Please design the floor under a robot's sonar housing. It closes the top of the front wall, carries a folded 1.6 mm aluminium ring that is joined to it for good, and holds one circuit board.

Positions are from the centre line (sideways) and the front wall's face (+ ahead). The ring's outer corners on each side are 0/+24, 54/+14, 102/-13, 138/-56 and 138/-114. The front wall's top edge runs straight to 106/0, then slants to 136/-55; cover it. The wall's ledge has M4 threads at 0 and 60 to each side, 10.5 behind the face. The board, 100 x 56, stands on M3 supports at 45 to each side, 35 and 81 behind. Its cable drops to the electronics below, 26 to one side and about 107 behind. Ring and board weigh under 1 kg, but the deck lies on the ring's top edge and may bring its load of 120 N there. Behind the front wall the ring's sides stand over the robot's side walls, whose top edges are level with the front wall's. We make 50 robots a year, for dry rooms.

A flat plate does all of this. It is cut by laser from 1.6 mm 5052-H32, the ring's own kind of metal and thickness, so the two weld evenly. Coating waits until the ring is on.

With the deck's whole 120 N at the tip, 24 mm ahead of the wall, the plate has to bear 2.9 N m. The ring crosses the wall 79 mm to each side and spreads this over 158 mm: 2880 / (158 x 1.6² / 6) = 43 MPa. Even where welding has softened it, 5052 yields only at 65 MPa or more, so the plate holds.

The front edge follows the ring, except near the corner at 102/-13. There the ring steps back behind the wall's face, so the plate runs on to 106/0 and covers the wall's top edge. From there it slants to the ring's corner at 138/-56.

The rear edge lies 90 mm behind the face, 4 mm past the board, which leaves the cable its way down. Beyond 92 mm from the centre the edge slants back, so that the plate supports the ring to its ends at -114.

Three 4.5 mm holes take the M4 screws. Four 4.2 mm holes take clinched M3 standoffs, so the board is later screwed down from above.

CAD program (FreeCAD, mm):

```python
"""Sonar floor. The front wall's face is at y = -224, ahead is -y, and the plate's underside is at z = 222.4."""

import math
import FreeCAD as App
import Part
from FreeCAD import Vector

SHEET = 1.6
BODY_X = 138
NOSE_X = 106
NOSE_Y = 224
LEDGE_Z = 222.4
LIP_HOLE = 10.5
LEDGE_SCREW_XS = (-60, 0, 60)
SONAR_APEX = 248
SONAR_FACET = 55
SONAR_ANGLES = (10, 30, 50)
SONAR_END = 110
SONAR_Z0 = LEDGE_Z + SHEET
BATTERY_PITCH = 68
BOARDS = {  # width, depth, and the spans of the four fixing holes
    "Motor board": (164, 84, 154, 74), "Controller board": (156, 66, 146, 56), "Battery board": (200, 60, 2 * BATTERY_PITCH, 36),
    "Sonar board": (100, 56, 90, 46), "Panel board": (90, 50, 80, 40), "Interface board": (130, 84, 120, 74), "Lamp board": (70, 90, 60, 80)}
SONAR_BOARD_Y = -166
BATTERY_HOLE_DROP = 5
BOARD_PROPS = {"Motor board": [(-16, -7)], "Battery board": [(0, -18), (0, 18)]}  # further holes in two of the other boards
CLEAR = {3: 3.4, 4: 4.5, 5: 5.5, 6: 6.6, 8: 9}
CLINCH = {3: (4.2, 6.3, 1.5), 4: (5.4, 7.9, 2), 6: (8.7, 11, 4)}  # hole, body, height


def drill(shape, points, d, depth):
    return shape.cut([Part.makeCylinder(d / 2, depth, Vector(*p)) for p in points])


def corners_of(w, h, x=0, y=0):
    return [(x + i * w / 2, y + j * h / 2) for i in (-1, 1) for j in (-1, 1)]


def both_sides(half):
    return [*half, *[(-x, y) for x, y in half[::-1] if x]]


def prism(points, start, end):
    corners = [Vector(x, y, start) for x, y in points]
    return Part.Face(Part.makePolygon(corners + corners[:1])).extrude(Vector(0, 0, end - start))


def sonar_corners():
    """The left half of the sonar ring, from its apex backward."""
    points = [Vector(0, -SONAR_APEX, 0)]
    for angle in SONAR_ANGLES:
        way = Vector(math.cos(math.radians(angle)), math.sin(math.radians(angle)), 0)
        points.append(points[-1] + way * ((BODY_X - points[-1].x) / way.x if angle == SONAR_ANGLES[-1] else SONAR_FACET))
    return [(p.x, p.y) for p in points] + [(BODY_X, -SONAR_END)]


def board_holes(name, x=0, y=0):
    drop = BATTERY_HOLE_DROP * (name == "Battery board")
    return [(x + u, y + v - drop) for u, v in corners_of(*BOARDS[name][2:]) + BOARD_PROPS.get(name, [])]


apex, first, second, third, end = sonar_corners()
meets_nose = first[0] + (-NOSE_Y - first[1]) / math.tan(math.radians(SONAR_ANGLES[1]))
floor = prism(both_sides([apex, first, (meets_nose, -NOSE_Y), (NOSE_X, -NOSE_Y), third, end, (116, -SONAR_END), (92, -134)]), LEDGE_Z, SONAR_Z0)
floor = drill(floor, [(x, LIP_HOLE - NOSE_Y, LEDGE_Z) for x in LEDGE_SCREW_XS], CLEAR[4], SHEET)
floor = drill(floor, [(x, y, LEDGE_Z) for x, y in board_holes("Sonar board", 0, SONAR_BOARD_Y)], CLINCH[3][0], SHEET)

result = floor
Part.show(result)
```
